This part closes the can of a sealed battery cell, gas-tight for ten years. 2,000,000 a year. Positions are from the centre of the can's mouth, x along its length.

- Can: mouth 171.66 x 70.1 mm, corner radius 2.8, wall 0.7. Outer faces flush; away from the vent, at most 1 mm above the rim.
- Terminals at x = ±61.5: 20 mm posts in rubber sleeves 22 mm across. Round each, an octagonal plastic collar, 26 mm across flats with 6 mm corner cuts, is moulded against the top and must resist 5 N·m.
- Burst disc at the centre, 30 x 19 x 0.5 mm, long axis across; its middle, 24 x 13, folds outwards. A 31 x 20 film covers the vent, clear of 0.4 mm of labels.
- Filling at x = -30: rubber plug, 3.6 mm shank, head 5 x 0.8; over it an 8 mm cap, 0.6 thick, with a 20° cone.
- Insulator below: four pegs, 4 mm across, 0.5 high, at x = ±70, y = ±24; a 7.6 mm hole through it at x = -30.

Most of what this lid carries needs a shallow seat, so I stamp it from 2 mm aluminium 3003: blank oversize, coin the seats, pierce, and trim last. It welds readily to an aluminium can.

A plug 1.2 mm deep enters the mouth with 0.02 mm of play a side, tight enough for a laser seam, and a 0.5 mm chamfer leads it in. The remaining 0.8 mm covers the can's wall.

Octagonal pockets 0.6 mm deep stop the collars turning. The disc lies in a seat flush with the underside. The 26 x 15 vent hole leaves it a ledge 2 mm wide and clears the tear line by 1 mm. Outside, a rim 0.6 mm high lifts the film above the labels.

The plug's head needs a well, which would leave only 0.4 mm of metal for the 3 mm fill hole. A boss 1 mm deep underneath makes that 1.4 mm. Four blind pockets, 4.3 mm across, take the pegs.

The part in CadQuery (millimetres):

```python
"""Lid. z = 0 is the underside of its plug, 1.2 mm below the can's rim; +z points out of the can."""

import math

import cadquery as cq

LENGTH = 173.7
WIDTH = 71.7
PITCH = 123
FILM, LAYER = 0.1, 0.11  # the cell's outer wrap: bare, and with its adhesive
TOP_R = 0.3
PATCH_GAP = 0.5
VENT_FILM_L = 31
VENT_FILM_W = 20
VENT_RIM_H = 0.6
CAN_L = LENGTH - 2 * FILM - 4 * LAYER
CAN_W = WIDTH - 2 * FILM
CORNER_R = 3.5
WALL, LID_T, COIN = 0.7, 2, 0.6
STEP_H, LEAD_IN = 1.2, 0.5  # the lid's plug in the can
PLAY, FIT = 0.02, 0.15  # a side: at laser seams; at mouldings
VENT_L, VENT_W = 26, 15
DISC_L, DISC_W, DISC_T = 30, 19, 0.5
FILL_X, FILL_D, WELL_D, WELL_H, WELL_BOSS_D, CAP_D, CAP_TAPER = -30, 3, 5.4, 1, 7, 8, 20
COLLAR_AF = 26
COLLAR_CUT = 6
COLLAR_R = 0.6
POST_HOLE_D = 22
PEG_D = 4
PEG_GRID = (140, 48, 2, 2)

POSTS = [(-PITCH / 2, 0), (PITCH / 2, 0)]


def outline(grow=0):
    """The can in plan."""
    return (
        cq.Sketch()
        .rect(CAN_L + 2 * grow, CAN_W + 2 * grow)
        .vertices()
        .fillet(CORNER_R + grow)
    )


def octagon():
    """The collar in plan."""
    a = COLLAR_AF / 2
    b = a - COLLAR_CUT
    points = [(a, -b), (a, b), (b, a), (-b, a), (-a, b), (-a, -b), (-b, -a), (b, -a), (a, -b)]
    return cq.Sketch().polygon(points).vertices().fillet(COLLAR_R)


def lid_holes(height):
    return (
        cq.Workplane("XY")
        .slot2D(VENT_L, VENT_W, 90)
        .pushPoints(POSTS)
        .circle(POST_HOLE_D / 2)
        .pushPoints([(FILL_X, 0)])
        .circle(FILL_D / 2)
        .extrude(height, both=True)
    )


def make_fill_cap():
    """Its top is z = 0; the cone centres it in the lid and closes the seam."""
    bottom_r = CAP_D / 2 - COIN * math.tan(math.radians(CAP_TAPER))
    return cq.Workplane(obj=cq.Solid.makeCone(bottom_r, CAP_D / 2, COIN, pnt=cq.Vector(0, 0, -COIN)))


pierced = True

# plug that enters the can
plug = (
    cq.Workplane("XY")
    .placeSketch(outline(-WALL - PLAY))
    .extrude(STEP_H)
    .edges("<Z")
    .chamfer(LEAD_IN)
)
plate = (
    cq.Workplane("XY", origin=(0, 0, STEP_H))
    .placeSketch(outline())
    .extrude(LID_T - STEP_H)
    .edges(">Z")
    .fillet(TOP_R)
)
# raised rim that carries the vent film
rim = (
    cq.Workplane("XY", origin=(0, 0, LID_T))
    .slot2D(VENT_FILM_L + PATCH_GAP, VENT_FILM_W + PATCH_GAP, 90)
    .extrude(VENT_RIM_H)
)
lid = plug.union(plate).union(rim)

# seat of the burst disc
lid = lid.cut(
    cq.Workplane("XY").slot2D(DISC_L + 2 * PLAY, DISC_W + 2 * PLAY, 90).extrude(DISC_T)
)

# pockets that key the collars
for x, y in POSTS:
    lid = lid.cut(
        cq.Workplane("XY", origin=(x, y, LID_T - COIN)).placeSketch(octagon()).extrude(COIN)
    )

# pockets for the insulator's pegs
lid = lid.cut(cq.Workplane("XY").rarray(*PEG_GRID).circle(PEG_D / 2 + FIT).extrude(COIN))

lid = lid.union(
    cq.Workplane("XY", origin=(FILL_X, 0, -WELL_H)).circle(WELL_BOSS_D / 2).extrude(WELL_H)
)

# seats of plug and cap
lid = lid.cut(
    cq.Workplane("XY", origin=(FILL_X, 0, LID_T)).circle(WELL_D / 2).extrude(-(COIN + WELL_H))
)
lid = lid.cut(make_fill_cap().translate((FILL_X, 0, LID_T)))

if pierced:
    lid = lid.cut(lid_holes(LID_T + VENT_RIM_H))

result = lid
```
